Inside five of a robot arm's joints, leads come out of a hollow shaft and plug into a round circuit board. The shaft turns, so the leads tug at their plugs. We need a piece that takes this pull, 300 a year.

The datum is the board's outer face and centre. Angles, and places across a row of plugs, count clockwise as one looks at that face. The board is 44 mm across with an 11 mm hole. M2.5 × 8 button-head screws, with heads 1.5 high, enter it at radius 18, at 90, 210 and 330 degrees. A rubber pad 2 mm thick lies on it between radii 7 and 10.5, from 112 to 302 degrees.

Two rows of plugs, at 150 and 270 degrees, open toward the shaft at radius 11. Across each row sit 48 V plus at -7.1, minus at -2.1, and a signal plug at +5.4. The 48 V contacts are 6.5 long, bare and without latches. The signal plug latches and needs 10 mm of open width. Power leads are 1.8 mm thick, signal leads 1.6. All have PTFE insulation.

Everything must pass a 51 mm bore.

The leads should be held before their plugs, and the bare 48 V contacts kept apart. One insulating piece does both. PA12 powder printing makes its thin ribs and open pockets without a mould.

A curved plate, 2 mm thick, lies 3.3 mm above the board and so 1.3 above the pad. The 1.8 mm power leads are pressed 0.5 into the rubber and the 1.6 mm signal leads 0.3. The pull should end there instead of at the contacts, but this is unproven: PTFE slips easily, and a print that is 0.2 off leaves the signal leads only 0.1 of squeeze. Before a batch is printed, put shims under a first clamp's feet until its plate is 3.5 above the board, which leaves just that 0.1. Mark the leads and turn the joint from end to end, over and over. If a mark creeps, the plate must come down by 0.2 over the pad, to 3.1 above the board, and be tried again on shims of 0.2. Over the contacts it must stay at 3.3, or it would press on them.

From the plate, ribs 1.2 mm thick reach down to the board on both sides of each plus contact. They form a tunnel 3.8 mm wide, and the inner rib also parts plus from minus. At the signal plug the plate is cut away over 10 mm, so that the latch can be worked.

Three feet, 6.2 mm across and 3 high, stand on the board under the screws. They set the squeeze, however hard the screws are driven, and the heads stay below the plate's top. Over the feet the clamp measures 42.2 mm and passes the bore.

CAD program (build123d, mm):

```python
"""Lead clamp. The board's screws draw it down: it presses each lead into the pad before its plug.
z = 0 is the board's outer face and z points into the board, so the clamp lies at negative z: what the text calls above is -z here."""

import math
from types import SimpleNamespace as Sizes
from build123d import *

BRAKE_PCD = 36
JOINT_PLUGS = (150, 270)
JOINT_PLUG_R = 11
JOINT_PLUG_L = 6.5
JOINT_PLUG_WAYS = {"plus": -7.1, "minus": -2.1, "signals": 5.4}  # along a row
LEAD_PAD = Sizes(inner=14, outer=21, thick=2, span=(112, 302))
LEAD_CLAMP = Sizes(d=37, under=3.3, top=5.3, boss=6.2, foot=3, span=(90, 330), tunnel=3.8, rib=1.2)
CLEAR = {2.5: 2.9, 3: 3.4, 4: 4.5, 5: 5.5, 6: 6.6, 8: 9}
DOWN = (Align.CENTER, Align.CENTER, Align.MAX)


def sin(degrees):
    return math.sin(math.radians(degrees))


def cos(degrees):
    return math.cos(math.radians(degrees))


def circle_of(pcd, count, start=0):
    return [(pcd / 2 * cos(start + 360 * k / count), pcd / 2 * sin(start + 360 * k / count)) for k in range(count)]


def level(z, points, down=False):
    return [Pos(x, y, z) * Rot(180 * down, 0, 0) for x, y in points]


def outline(points):
    """A face through corners (u, v) or (u, v, radius)."""
    with BuildSketch(mode=Mode.PRIVATE) as sketch:
        Polygon(*[p[:2] for p in points], align=None)
        for u, v, radius in [p for p in points if len(p) > 2]:
            fillet(sketch.vertices().sort_by_distance((u, v, 0))[0], radius)
    face = sketch.face()
    return face if face.normal_at().Z > 0 else -face


def holes(places, d, depth, above=0):
    """Plain holes that run from each place against its z."""
    with BuildPart(mode=Mode.PRIVATE) as hole:
        with Locations((0, 0, above)):
            Cylinder(d / 2, depth + above, align=DOWN)
    return [place * hole.part for place in places]


def wall(y):
    """A plane at y with coordinates (x, z); it faces -y."""
    return Plane.XZ.offset(-y)


def cut(solids):
    add(solids, mode=Mode.SUBTRACT)


BOARD_SCREWS = circle_of(BRAKE_PCD, 3, 90)


def sector(outer, inner, z0, z1, span):
    with BuildPart(mode=Mode.PRIVATE) as part:
        revolve(Rot(0, 0, span[0]) * (Plane.XZ * outline([(inner / 2, z0), (outer / 2, z0), (outer / 2, z1), (inner / 2, z1)])), Axis.Z, span[1] - span[0])
    return part.part


size, (plus, minus, signals) = LEAD_CLAMP, JOINT_PLUG_WAYS.values()
ribs, back = (plus - (size.tunnel + size.rib) / 2, (plus + minus) / 2), JOINT_PLUG_R + JOINT_PLUG_L + 1
with BuildPart() as clamp:
    add(sector(size.d, LEAD_PAD.outer, -size.top, -size.under, size.span))
    add(sector(LEAD_PAD.outer, LEAD_PAD.inner, -size.top, -size.under, (size.span[0], LEAD_PAD.span[1])))
    with PolarLocations(BRAKE_PCD / 2, len(BOARD_SCREWS), size.span[0]):
        Cylinder(size.boss / 2, size.foot, align=DOWN)
        with Locations((0, 0, -size.top)):
            Box(5, 5, size.top - 2, align=(Align.MAX, Align.CENTER, Align.MIN))
            with Locations((-2.6, 0)):  # room for the screw's head
                Box(6, size.boss + 1, size.top - size.foot, align=(Align.MIN, Align.CENTER, Align.MIN), mode=Mode.SUBTRACT)
    for angle in JOINT_PLUGS:
        for across in ribs:
            rim = math.sqrt((size.d / 2) ** 2 - across ** 2) - 0.5
            rib = outline([(JOINT_PLUG_R, 0), (back, 0), (back, -2), (rim, -size.top), (JOINT_PLUG_R, -size.top)])
            extrude(Rot(0, 0, angle) * (wall(across) * rib), size.rib / 2, both=True)
        with Locations(Rot(0, 0, angle) * Pos(JOINT_PLUG_R, signals)):  # room for the signal plug and its latch
            Box(12, 10, size.top, align=(Align.MIN, Align.CENTER, Align.MAX), mode=Mode.SUBTRACT)
    cut(holes(level(0, BOARD_SCREWS), CLEAR[2.5], size.top))

result = clamp.part
```
